We need the plate that closes the inner side of a small walking robot's hip and hangs under its deck. Take the driven hip shaft's axis as datum.

- **Shaft:** its end runs in an 8 × 14 × 4 mm bearing here. Two more bearings in the gear housing already set its line. Load 86 N.
- **Front axle:** a ground 5 mm end, 50 mm ahead at the same height. Load about 60 N.
- **Deck:** underside 22 mm above. Its 2.5 mm dowels stand 22 and 51 mm ahead; its 2.9 mm screw holes lie 33 mm ahead and 17 mm behind.
- **Leg stops:** two 6 mm steel pins, 26.4 mm ahead and behind, 11.4 mm up. A runaway leg hits one with 280 N, 10 mm from the plate's middle.
- **Potentiometer:** 28 mm case round the shaft, M2 screws 11.5 mm ahead and behind.

It works indoors. Four a year.

The plate has to locate a shaft that two other bearings already align. A tight third seat would strain all three, so I bore it to 14.2 mm. The bearing finds its own line and is then bonded with retaining compound. The front axle's seat is reamed to 5 mm, because it sets the leg's geometry.

I mill it from 5 mm 6061-T6 plate, 92 × 33 mm. The stop pins decide the thickness: 280 N at 10 mm tilts a 6 mm pin in its hole, which grips over 4.4 mm between its lead-ins. With the direct load, the pressure peaks at about 6 × 2800 / (6 × 4.4²) + 280 / (6 × 4.4) = 155 MPa, which the alloy bears: it yields at about 275 MPa. Their holes are 0.02 mm under size for a press fit.

The top edge has two M2.5 threads and two blind dowel holes, 0.02 mm over size, so the plate comes off the deck again. The outline leaves 3.9 mm under the bearing seat. A 26 × 11 mm window with 4.5 mm corners saves weight between the two axes.

CAD program (CadQuery, mm):

```python
"""Inner hip plate. Dowelled to the deck. It carries the front axle's end, the driven shaft's inner bearing, the stop pins with their 20 mm rubber bumpers, and the potentiometer.

The origin lies midway between the two axes, 25 mm ahead of the driven shaft's, and in the middle of the thickness; x runs to the rear and y up.
"""

import math

import cadquery as cq

BAR_Y = 25  # front and rear bars stand this far from the leg's middle
LIMB = 107  # thigh and shin, pin to pin
ANKLE_Z = 26
KNEE_Z = ANKLE_Z + LIMB
HIP_Z = KNEE_Z + LIMB
HIP_STOP = 27
PITCH = {2: 0.4, 2.5: 0.45, 3: 0.5}
LEAD = 0.3  # lead-in of seats and shaft ends
DOWEL_D = 2.5
DOWEL_DEPTH = 4.5
PRESS = 0.02  # a pin's hole is reamed this much under where it stays, and this much over where a piece comes off it
DOWEL_LOOSE = DOWEL_D + PRESS
TAP_DEPTH = {2: 5, 2.5: 5, 3: 7}
BEARINGS = {  # bore, outside, width, flange's diameter and thickness
    "Pivot": (3, 8, 4, 9.5, 0.9),  # F693, static rating 180 N
    "Knee": (3, 10, 4, 11.5, 1),  # F623, 220 N
    "Hip": (5, 13, 4, 15, 1),  # F695, 430 N
    "Input": (4, 9, 4, 10.3, 1),  # F684
    "Output": (10, 19, 5, 21, 1),  # F6800, 840 N
    "Cup": (15, 21, 4, 0, 0),  # 6702, 580 N
    "Stub": (8, 14, 4, 0, 0),  # MR148, 385 N
    "Trunnion": (15, 21, 4, 0, 0)}  # 6702
BORE, OUTSIDE, *_ = (dict(zip(BEARINGS, column)) for column in zip(*BEARINGS.values()))
PIN_D = BORE["Pivot"]
STUB_D = BORE["Stub"]
DECK_FRONT = -35
DECK_Z = 262
CORNER_R, ROOT_R = 1, 4.5  # inside corners keep the cutter's round
HIP_PLATE_H = DECK_Z - HIP_Z
INNER_T, INNER_DROP = 5, 11
INNER_REAR, INNER_WINDOW, INNER_WINDOW_AT = 57, (26, 11), (-5, -1.5)
STUB_SEAT_D = OUTSIDE["Stub"] + 0.2  # the play lets the bearing line itself up on the shaft, and is filled with retaining compound
HIP_SCREW_Y, HIP_DOWEL_Y = (-8, 42), (-26, 3)
STOP_D = 6
BUMPER_D = 20
EAR_LEVER = 27
EAR_DROP = 24
STOP_TURN = math.radians(HIP_STOP - EAR_DROP)
STOP_PIN_AT = (
    EAR_LEVER * math.cos(STOP_TURN) - BUMPER_D / 2 * math.sin(STOP_TURN),
    EAR_LEVER * math.sin(STOP_TURN) + BUMPER_D / 2 * math.cos(STOP_TURN),
)
STOP_PINS = [(BAR_Y + way * STOP_PIN_AT[0], STOP_PIN_AT[1]) for way in (-1, 1)]
POTS = {"Ankle": (18, PIN_D, 6.5), "Joint": (28, STUB_D, 11.5)}  # case, bore, screws from the middle
POT_HOLES = {kind: [(-reach, 0), (reach, 0)] for kind, (_, _, reach) in POTS.items()}

side = cq.Workplane("XY", origin=(0, 0, INNER_T / 2))
top = cq.Workplane("ZX", origin=(0, HIP_PLATE_H, 0))  # local y runs to the rear

window = (
    cq.Workplane("XY", origin=(*INNER_WINDOW_AT, 0))
    .box(*INNER_WINDOW, INNER_T)
    .edges("|Z")
    .fillet(ROOT_R)
)

plate = (
    cq.Workplane("XY", origin=(DECK_FRONT, -INNER_DROP, 0))
    .box(INNER_REAR - DECK_FRONT, HIP_PLATE_H + INNER_DROP, INNER_T, centered=(False, False, True))
    .edges("|Z")
    .fillet(CORNER_R)
    .cut(window)
)

# Reamed or bored through, with a lead-in at both mouths.
plate = (
    plate.copyWorkplane(side)
    .pushPoints([(BAR_Y, 0)])
    .hole(STUB_SEAT_D)
    .copyWorkplane(side)
    .pushPoints([(-BAR_Y, 0)])
    .hole(BORE["Hip"])
    .copyWorkplane(side)
    .pushPoints(STOP_PINS)
    .hole(STOP_D - PRESS)
    .edges("%CIRCLE")
    .filter(lambda e: e.IsClosed())
    .chamfer(LEAD)
)

plate = (
    plate.copyWorkplane(side)
    .pushPoints([(BAR_Y + x, y) for x, y in POT_HOLES["Joint"]])
    .hole(2)
)

# Tapped to its depth and drilled two pitches further.
screws = [(0, y) for y in HIP_SCREW_Y]
plate = (
    plate.copyWorkplane(top)
    .pushPoints(screws)
    .hole(2.5, TAP_DEPTH[2.5])
    .copyWorkplane(top)
    .pushPoints(screws)
    .hole(2.5 - PITCH[2.5], TAP_DEPTH[2.5] + 2 * PITCH[2.5])
)

plate = (
    plate.copyWorkplane(top)
    .pushPoints([(0, y) for y in HIP_DOWEL_Y])
    .cskHole(DOWEL_LOOSE, DOWEL_LOOSE + 2 * LEAD, 90, DOWEL_DEPTH)
)

result = plate
```
